The ball screw of a torch lifter stands upright in front of a carriage plate. This part holds the bearing at its lower end. The datum is the screw's axis, 20 mm in front of the plate; heights run from the plate's lower reference.

- Double-row bearing 10 x 30 x 14 mm, between heights 14 and 28, pushed in from below.
- A steel cap, 40 x 39 mm, closes it from below with four M3 screws on 29 x 30 mm.
- The carriage plate has two M5 threads at height 24, 21 mm to each side of the axis.
- Guide blocks pass 28 mm from the axis on both sides. A moving slide passes 28 mm in front of it. The risers that join them, from 8 to 28 mm in front of the axis, pass 27.5 mm to each side of it.
- The nut's block comes down to height 34 and stops on this part.
- Force: 2 kN along the axis, up or down, when the lifter is driven against an end stop.
- 40 a year.

The bearing must sit square to the plate and take 2 kN either way, so the seat is bored in a solid block. Milled 6061-T6 suits 40 a year.

The block is 54 mm wide, 40 mm deep and 20 mm high. That leaves 1 mm to each guide block, only 0.5 mm to each riser, and 8 mm to the slide, enough for the M5 heads. The play of the screw holes, 0.25 mm in this part and 0.25 mm in the riser, can use up the 0.5 mm, so each riser is pushed outward while its screws are tightened. This part's back lies on the carriage plate and sets the axis at 20 mm.

The seat is 29.98 mm, a light press fit, and 14 mm deep. A 24 mm hole runs on upward, so a 6 mm thick shoulder takes the bearing's upward push. Downward, the cap takes it: 2000 / 4 = 500 N on each M3, in threads 8 mm deep. A 0.5 mm chamfer leads the bearing in.

Two 5.5 mm holes pass from front to back at mid-height for the M5 screws. Their grip, about 2 x 7 kN x 0.15 = 2.1 kN, barely holds the full force.

CAD program (CadQuery, mm):

```python
"""Lower support, drawn upside down: z = 0 is its underside, at height 14 on the screw's axis, and z points down."""

import cadquery as cq

PITCH = {3: 0.5, 4: 0.7, 5: 0.8, 6: 1, 8: 1.25, 16: 2}
CLEAR = {3: 3.4, 4: 4.5, 5: 5.5, 6: 6.6, 8: 9}

SCREW_Y = -20
SUPPORT_W = 54
SUPPORT_XS = (-21, 21)
LOWER_SUPPORT_ZS = (14, 34)
CAP_SCREWS = [(a, b) for a in (-14.5, 14.5) for b in (-15, 15)]
SUPPORT_BORE = 29.98


def blind_threads(part, size, points, depth):
    """Tapped holes whose core is drilled three pitches deeper."""
    return (
        part.faces(">Z")
        .workplane(origin=(0, 0, 0))
        .pushPoints(points)
        .hole(size, depth)
        .pushPoints(points)
        .hole(size - PITCH[size], depth + 3 * PITCH[size])
    )


def screw_support(height, seat):
    """A block with a 30 mm bearing seat in its top."""
    block = (
        cq.Workplane("XY")
        .workplane(offset=-height)
        .rect(SUPPORT_W, -2 * SCREW_Y)
        .extrude(height)
        .edges("|Z")
        .fillet(1)
        .faces(">Z")
        .workplane(origin=(0, 0, 0))
        .cboreHole(24, SUPPORT_BORE, seat)
        .faces(">Z")
        .edges("%CIRCLE")
        .edges(cq.selectors.RadiusNthSelector(-1))
        .chamfer(0.5)
    )
    screw_holes = (
        cq.Workplane("XZ", origin=(0, -SCREW_Y, -height / 2))
        .pushPoints([(x, 0) for x in SUPPORT_XS])
        .circle(CLEAR[5] / 2)
        .extrude(-2 * SCREW_Y)
    )
    return block.cut(screw_holes)


part = screw_support(LOWER_SUPPORT_ZS[1] - LOWER_SUPPORT_ZS[0], 14)  # bearing 3200
result = blind_threads(part, 3, CAP_SCREWS, 8)
```
